- Joins two sides of a square drone frame and carries one rotor arm and one landing leg. 1,200 a year.
- Datum: the craft's centre; x runs out along the diagonal, z is up from the arm's axis.
- Beams: on each side an upper box tube 70 mm high and a lower one 35 mm high, all 25 ±0.1 mm wide. Their faces lie 160 and 185 mm from the centre, and they end 118 mm from the side's middle. M5 screws cross them 100 mm from that middle, at z = −86.5, −68.5, −17 and 27.
- Arm: a 74 × 76 mm block seats at x = 250, with four M6 screws at ±29, ±29 mm. Its 55 mm tube reaches in to x = 242.
- Leg: two M8 screws in the same face, at z = −82 and −57.
- A lid on top, at z = 40: two M4 screws at x = 244, y = ±19.
- A harness with a 28 mm plug passes from the arm into the frame.
- Load: 600 N upward at x = 1,150. Outdoors, wet.

The load bends the arm's face with 600 × 0.9 = 540 N m. Across screw rows 58 mm apart, that is about 4.7 kN per M6 screw, so the face is 10 mm thick and threaded right through. Side walls of 6 mm, which thin to about 4.8 mm next to the face, lead the moment into the beams.

All beams and faces stand upright, so one hollow section serves the whole 135 mm height. It is extruded in 6061-T6 and cut to length. An extruded slot would be too loose for the beams, so the two forks are milled to 25.16 mm. Their outer walls are about 4 mm thick and the inner ones 7 mm, because the inner ones hold the M5 threads.

A seat 55.1 mm wide and 8.5 mm deep centres the arm's tube. The tube reaches in 8 mm, so 0.5 mm stays free at its end. In a seat only 8 mm deep, a tube that stands out 0.1 mm too far would bottom before the block seats. Behind the seat a 46 mm bore, and a 32 mm hole in the inner web, let the plug through.

The part in build123d (millimetres):

```python
"""Corner. Extruded corner: two forks take the beams, its outer wall the arm and the leg."""

import math
from build123d import *

ARM_Z = 695
TUBE_D = 55
PILOT_FIT = 0.1
STUB_FROM = 242
FRAME_HALF = 185
BEAM_W = 25
BEAM_END = 118
FRAME_IN = FRAME_HALF - BEAM_W
FRAME_BOTTOM, FRAME_TOP, UPPER_H, LOWER_H = 600, 735, 70, 35
UPPER_Z, LOWER_Z = FRAME_TOP - UPPER_H / 2, FRAME_BOTTOM + LOWER_H / 2
BEAM_BOLT_AT, BEAM_BOLT_Z = 100, (LOWER_Z - 9, LOWER_Z + 9, UPPER_Z - 22, UPPER_Z + 22)
WING_FROM, WING_OUT, WING_IN = 84, 4, 7  # the corner's forks round a beam
FORK_PLAY = 0.08
CORNER_FACE = 250
CORNER_WALL = 10
ROOT_W = 74
ROOT_BOLT = 29
CORNER_SIDE = 6  # the two walls that lead the arm's moment into the forks
CAP_SCREWS = [(244, -19), (244, 19)]
CABLE_BORE = 46
SOCKET_BOLT_Z = (-82, -57)
THREAD_PITCH = {3: 0.5, 4: 0.7, 5: 0.8, 6: 1, 8: 1.25}
CLEAR = {3: 3.4, 4: 4.5, 5: 5.5, 6: 6.6, 8: 9}
CUT = Mode.SUBTRACT
SIDE = Plane.XZ  # sketch in x and z; its normal is -y


def cos(angle):
    return math.cos(math.radians(angle))


def tan(angle):
    return math.tan(math.radians(angle))


def outline(points):
    """A sketch through corners (u, v) or (u, v, radius)."""
    if sum(a[0] * b[1] - a[1] * b[0] for a, b in zip(points, [*points[1:], points[0]])) < 0:
        points = points[::-1]
    with BuildSketch() as sketch:
        Polygon(*[p[:2] for p in points], align=None)
        for p in points:
            if len(p) > 2 and p[2]:
                fillet(sketch.vertices().sort_by_distance((*p[:2], 0))[0], p[2])
    return sketch.sketch


def prism(shape, start, end, plane=Plane.XY, mode=Mode.ADD, draft=0):
    """Extrudes an outline along the plane's normal; with draft it narrows toward its end."""
    face = (plane.offset(start) * (outline(shape) if isinstance(shape, list) else shape)).faces()
    way = plane.z_dir * math.copysign(1, end - start)
    return extrude([f if f.normal_at().dot(way) > 0 else -f for f in face], abs(end - start), dir=way, taper=draft, mode=mode)


def spun(points, at=(0, 0, 0), way=(0, 0, 1), mode=Mode.ADD):
    """Revolves an outline (radius, height) about an axis."""
    return revolve(Plane(at, z_dir=way) * (SIDE * outline(points)), Axis(at, way), mode=mode)


def rod(d, a, b, mode=Mode.ADD, end_d=None):
    """A cylinder from a to b; with end_d a cone."""
    way = Vector(b) - Vector(a)
    plane = Plane(a, z_dir=way)
    return add(Solid.make_cone(d / 2, end_d / 2, way.length, plane) if end_d else Solid.make_cylinder(d / 2, way.length, plane), mode=mode)


def seat(d, at, way, depth, lead=0.5):
    """A flat-bottomed bore with a lead-in chamfer."""
    spun([(0, 0), (d / 2 + lead, 0), (d / 2, lead), (d / 2, depth), (0, depth)], at, way, CUT)


def tapped(d, at, way, depth):
    """A blind thread, with the tap drill's run-out under it."""
    r, end = (d - THREAD_PITCH[d]) / 2, depth + 2 * THREAD_PITCH[d]
    spun([(0, 0), (d / 2, 0), (d / 2, depth), (r, depth), (r, end), (0, end + r * tan(20))], at, way, CUT)


def on_diagonal(x, y, r=0):
    """Turns a point of the frame's plan, with x and y square to the frame's sides, into this part's x and y."""
    return (x + y) * cos(45), (y - x) * cos(45), r


def about_diagonal(half):
    return [*half, *[(x, -y, r) for x, y, r in reversed(half)]]


def corner_outline(play):
    """The corner's plan, with this play on each side of a beam."""
    return about_diagonal([
        (CORNER_FACE, -ROOT_W / 2, 2), on_diagonal(FRAME_HALF + WING_OUT, 133, 6), on_diagonal(FRAME_HALF + WING_OUT, WING_FROM, 2),
        on_diagonal(FRAME_HALF + 1, WING_FROM), on_diagonal(FRAME_HALF + play, WING_FROM + 1 - play), on_diagonal(FRAME_HALF + play, BEAM_END - 7.5 + play),
        on_diagonal(FRAME_HALF + 0.5, BEAM_END - 7), on_diagonal(FRAME_HALF + 0.5, BEAM_END + 0.1), on_diagonal(FRAME_IN - 0.5, BEAM_END + 0.1),
        on_diagonal(FRAME_IN - 0.5, BEAM_END - 7), on_diagonal(FRAME_IN - play, BEAM_END - 7.5 + play), on_diagonal(FRAME_IN - play, WING_FROM + 1 - play),
        on_diagonal(FRAME_IN - 1, WING_FROM), on_diagonal(FRAME_IN - WING_IN, WING_FROM, 2), on_diagonal(FRAME_IN - WING_IN, 123, 6)])


VOID_SIDE = FRAME_HALF + WING_OUT - CORNER_SIDE
CORNER_VOID = about_diagonal([(CORNER_FACE - CORNER_WALL, -33.5, 1.5), on_diagonal(VOID_SIDE, 136, 6), on_diagonal(VOID_SIDE, 123, 5), on_diagonal(158, 123, 3)])
ROOT_BOLTS = [(y, z) for y in (-ROOT_BOLT, ROOT_BOLT) for z in (-ROOT_BOLT, ROOT_BOLT)]

inner = CORNER_FACE - CORNER_WALL
with BuildPart() as corner:
    prism(corner_outline(FORK_PLAY), FRAME_BOTTOM - ARM_Z, FRAME_TOP - ARM_Z)
    prism(CORNER_VOID, FRAME_BOTTOM - ARM_Z, FRAME_TOP - ARM_Z, mode=CUT)
    seat(TUBE_D + PILOT_FIT, (CORNER_FACE, 0, 0), (-1, 0, 0), CORNER_FACE - STUB_FROM + 0.5)  # the tube's end stays free, so the block seats
    rod(CABLE_BORE, (CORNER_FACE, 0, 0), (inner - 1, 0, 0), CUT)
    rod(32, (inner, 0, 0), (190, 0, 0), CUT)  # cable way into the frame
    for y, z in ROOT_BOLTS:
        rod(6, (CORNER_FACE, y, z), (inner - 1, y, z), CUT)
    for z in SOCKET_BOLT_Z:
        rod(8, (CORNER_FACE, 0, z), (inner - 1, 0, z), CUT)
    for at in CAP_SCREWS:
        tapped(4, (*at, FRAME_TOP - ARM_Z), (0, 0, -1), 9)
    for side in (1, -1):
        for z in BEAM_BOLT_Z:
            spot = [(p[0], side * p[1], z - ARM_Z) for p in (on_diagonal(x, BEAM_BOLT_AT) for x in (200, FRAME_HALF - 1, FRAME_IN - WING_IN - 1))]
            rod(CLEAR[5], spot[0], spot[1], CUT)
            rod(5, spot[1], spot[2], CUT)

result = corner.part
```
